- Valve block joining a pump's barrel, bottle and outlet. Heights z are from the housing's ribs that carry it.
- Housing: 45.2 mm bore, with a 3 mm vent hole toward −X at z 5. The barrel's cover, 33.5 mm in bore, presses down at z 70.
- Barrel: 25.4 mm bore, end at z 73; piston stops at z 81.
- Base: 28.9 mm bore below z 0, turning on a 25 × 2 O-ring.
- Underneath, z −12: intake tube, 6.5 mm bore, on the axis; 7.1 mm return spout at y −8.2.
- Outlet core, along −Y at z 57.5: 19.9 mm to y −11.5, 7.9 mm to y −4.5. O-rings at y −14.2 and −7, the return draining between them; upright M3 × 20 screws at x ±6.5, y −18.
- Side valve, 14.6 mm on an axis at z 11.75, flat end at x 16 on two 3.5 × 1.5 O-rings: pump port z 15.5, bottle port z 8.
- Two 5 mm glass balls close by weight on 6.1 × 4 mm seats, freed from above for cleaning.
- Bottle needs air; barrel must prime.
- 0.2 MPa; acids, ethanol, 121 °C steam; no wetted metal.
- 5,000 yearly.

Acid runs through the block, so it is PTFE. PTFE can't be melt-moulded: the block is turned from a billet and drilled from five sides.

- **Valves:** both balls sit in upright holes under M8 × 1 screws, flush with the floor where the piston lands. The outlet screw's 4 × 1.5 O-ring, 7.1 mm across in its groove, seals in the 6.5 mm ball chamber. The usual 7 mm tap hole would rub it on the thread's crests, and a square step into the chamber would catch it by 0.3 mm a side and could nick it. So the tap holes are 7.2 mm, which a 7H thread still allows, and a 20° lead-in, 0.96 mm long, narrows the outlet's to the chamber.
- **Priming:** the barrel empties through a 4 mm port in that floor, too narrow for air to rise against the flow. A cross hole leads to the outlet ball, and a pressed plug closes its outer end.
- **Floor:** two screw heads and the port share a 24.4 mm circle, with at least 0.9 mm between them.
- **Long holes:** the inlet riser is 5 mm for 47 mm of depth, the return 6.5 mm for 64 mm. Both stay under ten diameters, so the drills run true.
- **Outlet socket:** 20.8 mm wide past the pinning screws, then 20 mm. The core's O-ring passes the screw holes uncompressed and is not cut.
- **Barrel seal:** the groove leaves 1.2 mm to the glass for a 1.5 mm cord, a squeeze of 20%.
- **Intake:** a barbed spigot, 1.1 times the tube's bore, grips the tube.

The part in FreeCAD (millimetres):

```python
"""Manifold, with z = 0 at the housing's ribs.
In the constants and the lists of holes, heights over 200 count from the bench, 222 mm under those ribs."""

import math

import FreeCAD as App
import Part
from FreeCAD import Vector

DRAFT = 0.5
LEAN = math.tan(math.radians(DRAFT))
PRESS = 0.1
SLIP = 0.1
BARB = 1.1  # times the bore of its tube
DRAW = 0.5
FINE = 1
CORD, SEAL_DEPTH, SEAL_W = 1.5, 1.2, 2  # the small O-rings, squeezed 20%, and their grooves
SET_SCREW_D = 3
SIDE_Z, NOZZLE_Z = 237.5, 279.5
MANIFOLD_Z, SHOULDER_Z, BARREL_Z, FLOOR_Z = 222, 292, 295, 303
SLIDER_Z = 339
BORE = 25.4
BARREL_D = 30
VOLUME = 60
STROKE = round(VOLUME * 1000 / (math.pi * BORE**2 / 4), 1)
COVER_NECK = 7
LUG_RISE = 5
FLANGE_Z = SLIDER_Z + LUG_RISE + STROKE
COVER_H = FLANGE_Z + COVER_NECK - SHOULDER_Z
COVER_BORE = BARREL_D + 0.4
MANIFOLD_D, STEM_D, STEM_L, STEM_GROOVE, STEM_SEAL_Z, STEM_SEAL_W, SPIGOT_L = 45, 28.4, 12, 25.4, 5.5, 2.8, 12
BARREL_SEAL_Z, BARB_L = 298.5, 3.5
PASSAGE = 3.5
INTAKE_D = 4
RISER_D = 5
RETURN_D = 6.5
VENT_D = 3
INLET, OUTLET, DOWN_PORT = (6, 0, 284.5), (-3.3, 4.7, 269), (3.9, 7.2)  # under each seat; the barrel's way out
RETURN_Y = -8.2
VENT_X = -8.5
VENT_Z = 227
LINK_Y = 6
LINK_Z = 265.5
BLANK_X = -6.5
BLANK_D = 5
SEAT_D = 6
SEAT_H = 4
CHAMBER_D = 6.5
SCREW_D = 8
SCREW_L = 7.5
SCREW_HEAD_D = 9
SCREW_HEAD = 1.5
TAP_D = 7.2  # lets the outlet screw's O-ring, 7.1 across, pass the thread; within 7H for M8 x 1
TAP_Z = FLOOR_Z - SCREW_L - 2 * FINE
SCREW_LEAD_ANGLE = 20  # lead-in for the same O-ring
SPOUT_SEAT_D = 7
SPOUT_SEAT = 5
CORE_D = 20
CORE_FLOOR = 10
CORE_SEAL = 14.2
NIPPLE_D = 8
NIPPLE_FLOOR = 4.5
NIPPLE_LEAD = 0.4
CORE_MOUTH, CORE_LEAD_ANGLE, CORE_LEAD_ROOT, CORE_LEAD_EDGE = 20.8, 20, 2, 1  # lead-in for the core's O-ring, to ISO 3601-2, and its two radii
CORE_SCREW_X, CORE_SCREW_Y, CORE_SCREW_L = 6.5, 18, 20
STUB_D = 14.6
STUB_FLOOR = 16
RETURN_DROP = 6
SOURCE_DROP = 7.5
BOSS_Z = SIDE_Z - SOURCE_DROP / 2
PORTS = (SIDE_Z, SIDE_Z - SOURCE_DROP)
INTAKE_OD = 8
INTAKE_BORE = 6.5
INTAKE_TOP = MANIFOLD_Z - STEM_L
X, Y, Z = Vector(1, 0, 0), Vector(0, 1, 0), Vector(0, 0, 1)


def outline(*corners):
    """A face through corners (u, v), or (u, v, radius) where one is rounded. The last corner is sharp."""
    points = [Vector(c[0], 0, c[1]) for c in corners]
    edges = []
    end = points[-1]
    for i, corner in enumerate(corners):
        point = points[i]
        if len(corner) == 2:
            edges.append(Part.LineSegment(end, point).toShape())
            end = point
            continue
        radius = corner[2]
        back = (points[i - 1] - point).normalize()
        ahead = (points[i + 1] - point).normalize()
        half = back.getAngle(ahead) / 2
        first = point + back * (radius / math.tan(half))
        last = point + ahead * (radius / math.tan(half))
        middle = point + (back + ahead).normalize() * (radius / math.sin(half) - radius)
        edges.append(Part.LineSegment(end, first).toShape())
        edges.append(Part.Arc(first, middle, last).toShape())
        end = last
    return Part.Face(Part.Wire(edges))


def ring(inner, outer, z, height):
    base = Vector(0, 0, z)
    return Part.makeCylinder(outer, height, base).cut(Part.makeCylinder(inner, height, base))


def seal_groove(d, z):
    """The groove of a small O-ring that seals in a bore of diameter d."""
    return ring(d / 2 - SEAL_DEPTH, d, z - SEAL_W / 2, SEAL_W)


def manifold_profile():
    r, stem, spigot, barrel, top = MANIFOLD_D / 2, STEM_D / 2, INTAKE_BORE * BARB / 2, BORE / 2 - 0.1, FLOOR_Z - MANIFOLD_Z
    lower = [(spigot - 0.6, -STEM_L - SPIGOT_L), (spigot, BARB_L - 0.5 - STEM_L - SPIGOT_L), (spigot, -STEM_L), (stem - 0.5, -STEM_L), (stem, 0.5 - STEM_L), (stem, 0), (r - 0.3, 0), (r, 0.3)]
    shoulder, seat, register = SHOULDER_Z - MANIFOLD_Z, BARREL_Z - MANIFOLD_Z, round(COVER_BORE / 2 + COVER_H * LEAN - 0.15, 1)
    upper = [(r, shoulder - 0.3), (r - 0.3, shoulder), (register, shoulder), (register, seat - 0.4), (register - 0.4, seat), (barrel, seat), (barrel, top - 1), (barrel - 0.4, top)]
    return lower, upper


def manifold_holes():
    """For each side that the drill comes from: name, diameter, and the middle of the hole's floor.
    The barrel empties through a port in its floor, too narrow for air to rise in against the flow; the outlet valve empties at its top."""
    valves, (x, y, _) = (INLET, OUTLET), OUTLET
    return {
        (0, 0, 1): [*[("screw head", SCREW_HEAD_D + 2 * SLIP, (*v[:2], FLOOR_Z - SCREW_HEAD)) for v in valves], *[("tap hole", TAP_D, (*v[:2], TAP_Z - 2 * FINE)) for v in valves],
                    *[("ball chamber", CHAMBER_D, (*v[:2], v[2] + SEAT_H)) for v in valves], *[("seat", SEAT_D, v) for v in valves],
                    ("outlet riser", INTAKE_D, (x, y, LINK_Z - 1.5)), ("down port", INTAKE_D, (*DOWN_PORT, LINK_Z - 1.5)),
                    *[("core screw", SET_SCREW_D + SLIP, (side * CORE_SCREW_X, -CORE_SCREW_Y, NOZZLE_Z - CORE_SCREW_L / 2 - DRAW)) for side in (1, -1)]],
        (0, 0, -1): [("spout seat", SPOUT_SEAT_D, (0, RETURN_Y, INTAKE_TOP + SPOUT_SEAT)), ("return", RETURN_D, (0, RETURN_Y, NOZZLE_Z - RETURN_DROP + 0.5)),
                     ("intake", INTAKE_D, (0, 0, SIDE_Z - SOURCE_DROP + 2)), ("vent", VENT_D, (VENT_X, 0, VENT_Z + 1.5))],
        (0, -1, 0): [("core socket", CORE_D, (0, -CORE_FLOOR, NOZZLE_Z)), ("nipple", NIPPLE_D, (0, -NIPPLE_FLOOR, NOZZLE_Z)), ("delivery", PASSAGE, (-0.5, y, NOZZLE_Z))],
        (1, 0, 0): [("stub socket", STUB_D + 2 * SLIP, (STUB_FLOOR, 0, BOSS_Z)), *[("O-ring seat", PASSAGE + 2 * CORD, (STUB_FLOOR - SEAL_DEPTH, 0, port)) for port in PORTS],
                    ("suction", PASSAGE, (INLET[0], 0, PORTS[0])), ("supply", PASSAGE, (0, 0, PORTS[1]))],
        (-1, 0, 0): [("blanking plug", BLANK_D, (BLANK_X, LINK_Y, LINK_Z)), ("link", PASSAGE, (DOWN_PORT[0], LINK_Y, LINK_Z)), ("vent port", VENT_D - 0.5, (VENT_X, 0, VENT_Z))]}


def core_lead_in():
    """(radius, y) from the mouth of the core's socket inward. The O-ring passes the screw holes free, and is squeezed only behind them."""
    mouth, bore, end = CORE_MOUTH / 2, CORE_D / 2, -CORE_SEAL - SEAL_W / 2
    return [(mouth, -MANIFOLD_D / 2), (mouth, end - (mouth - bore) / math.tan(math.radians(CORE_LEAD_ANGLE)), CORE_LEAD_ROOT), (bore, end, CORE_LEAD_EDGE), (bore, -CORE_SEAL)]


lower, upper = manifold_profile()
part = outline((0, lower[0][1]), *lower, *upper, (0, upper[-1][1])).revolve(Vector(), Z, 360)

cuts = [ring(STEM_GROOVE / 2, STEM_D, -STEM_SEAL_Z - STEM_SEAL_W / 2, STEM_SEAL_W), seal_groove(BORE, BARREL_SEAL_Z - MANIFOLD_Z)]
cuts.append(ring((INTAKE_BORE + PRESS) / 2, INTAKE_OD, BARB_L - STEM_L - SPIGOT_L, SPIGOT_L - BARB_L))  # leaves the hose barb
for side, holes in manifold_holes().items():
    for _, d, (x, y, z) in holes:
        cuts.append(Part.makeCylinder(d / 2, 100, Vector(x, y, z - MANIFOLD_Z), Vector(*side)))
for x, y, _ in (INLET, OUTLET):
    cuts.append(Part.makeCylinder(SCREW_D / 2, 100, Vector(x, y, TAP_Z - MANIFOLD_Z)))

# lead-in for the outlet screw's O-ring, from the tap hole down into the ball chamber
tap_r = TAP_D / 2
tap_floor = Vector(*OUTLET[:2], TAP_Z - 2 * FINE - MANIFOLD_Z)
cuts.append(Part.makeCone(tap_r, tap_r - math.tan(math.radians(SCREW_LEAD_ANGLE)), 1, tap_floor, -Z))

# inlet riser, and the point of its drill
riser = Vector(*INLET[:2], SIDE_Z - MANIFOLD_Z)
cuts.append(Part.makeCylinder(RISER_D / 2, INLET[2] - SIDE_Z, riser))
cuts.append(Part.makeCone(RISER_D / 2, 0, 0.3 * RISER_D, riser, -Z))

nipple_r = NIPPLE_D / 2 + NIPPLE_LEAD
cuts.append(Part.makeCone(nipple_r, nipple_r - math.tan(math.radians(30)), 1, Vector(0, -CORE_FLOOR, NOZZLE_Z - MANIFOLD_Z), Y))

lead_in = outline((0, -MANIFOLD_D / 2), *core_lead_in(), (0, -CORE_SEAL)).revolve(Vector(), Z, 360)
lead_in.rotate(Vector(), X, -90)  # from the z axis to the y axis
lead_in.translate(Vector(0, 0, NOZZLE_Z - MANIFOLD_Z))
cuts.append(lead_in)

for tool in cuts:
    part = part.cut(tool)

result = part.removeSplitter()
Part.show(result)
```
